- Carries every incoming plug-in connection of a floor-standing robot, at the rear of its cast base.
- Base: a flat upright face about 220 mm wide and 195 high, with a window 150 wide and 78 high. The window's centre is 97 above the floor. The wall round it is about 17 thick.
- Receptacles: one rectangular power connector (cut-out 112 x 36, flange 140 x 43, four M4 at 130 x 32); one signal receptacle M24 x 1.5; two air unions M16 x 1.5. The round ones have 10 mm of thread, and their tails reach 18 behind the face they sit on.
- An M6 earth screw must be reachable from outside.
- Loads: plugging by hand and the pull of hanging cables.
- Splash and dust, IP54.
- 400 a year.

The box has to bring four receptacles out over one window and seal round it. At 400 a year I mill it from 35 mm plate in three set-ups, with no pattern to pay for.

It is 200 x 96 x 26 mm. A pocket of the window's own outline, 16 deep, leaves a 10 mm front wall, which is just the thread length of the round receptacles. Their tails end inside the pocket.

The power connector sits 18 above the window's centre. The signal and air ports share a row 23 below it.

The sides are 25 mm wide outside the pocket. They hold four M6 screws, 178 apart and with sunk heads, and on one side the blind earth thread. Above and below the window a 9 mm land is left for the sealant.

The model, in OpenSCAD:

```openscad
// Connector box. z is the height above the floor; the base's rear face, on which the box seals, is x = -322, and -x points outward.

$fn = 96;
eps = 0.01;

REAR_X = -322;
WINDOW_Z = 97;
WINDOW = [150, 78];  // behind the connector box
CONNECTOR_BOX = [200, 96, 26];
BOX_POCKET = 16;
BOX_FACE = REAR_X - CONNECTOR_BOX[2];
POCKET_FLOOR = REAR_X - BOX_POCKET;

// M6
BOX_SCREWS = [for (y = [-89, 89], z = [-37, 37]) [y, WINDOW_Z + z]];
BOX_SCREW_CLEARANCE = 6.6;
BOX_SCREW_COUNTERBORE = 11;
BOX_SCREW_GRIP = 19;

POWER_PORT = [0, WINDOW_Z + 18];
POWER_CUT_OUT = [112, 36];  // of a rectangular connector of size 24 B
POWER_SCREWS = [for (y = [-65, 65], z = [-16, 16]) [y, POWER_PORT[1] + z]];
POWER_SCREW_THREAD = 4;

SIGNAL_PORT = [0, WINDOW_Z - 23];
SIGNAL_THREAD = 24;
AIR_PORTS = [for (y = [33, 60]) [y, SIGNAL_PORT[1]]];
AIR_THREAD = 16;

// M6: diameter and depth
EARTH_SCREW = [REAR_X - 17, -CONNECTOR_BOX[0] / 2, WINDOW_Z];
EARTH_THREAD = [6, 12];
EARTH_DRILL = [5, 14];

// Extrudes a profile, drawn in y and z, along x from one level to a higher one.
module slab(start, end) {
    translate([start, 0, 0])
        rotate([90, 0, 90])
            linear_extrude(end - start)
                children();
}

module panel(size, radius) {
    offset(r = radius)
        square([size[0] - 2 * radius, size[1] - 2 * radius], center = true);
}

module holes(spots, diameter, start, end) {
    slab(start, end)
        for (spot = spots)
            translate(spot) circle(d = diameter);
}

module clearance_holes() {
    holes(BOX_SCREWS, BOX_SCREW_CLEARANCE, BOX_FACE - eps, REAR_X + eps);
    holes(BOX_SCREWS, BOX_SCREW_COUNTERBORE, BOX_FACE - eps, REAR_X - BOX_SCREW_GRIP);
}

module earth_hole() {
    translate(EARTH_SCREW)
        rotate([-90, 0, 0])
            for (bore = [EARTH_THREAD, EARTH_DRILL])
                translate([0, 0, -eps])
                    cylinder(d = bore[0], h = bore[1] + eps);
}

difference() {
    slab(BOX_FACE, REAR_X)
        translate([0, WINDOW_Z]) panel(CONNECTOR_BOX, 4);

    slab(POCKET_FLOOR, REAR_X + eps)
        translate([0, WINDOW_Z]) panel(WINDOW, 12);

    clearance_holes();

    slab(BOX_FACE - eps, REAR_X + eps)
        translate(POWER_PORT) panel(POWER_CUT_OUT, 4.5);

    holes([SIGNAL_PORT], SIGNAL_THREAD, BOX_FACE - eps, POCKET_FLOOR + eps);
    holes(AIR_PORTS, AIR_THREAD, BOX_FACE - eps, POCKET_FLOOR + eps);
    holes(POWER_SCREWS, POWER_SCREW_THREAD, BOX_FACE - eps, POCKET_FLOOR + eps);

    earth_hole();
}
```
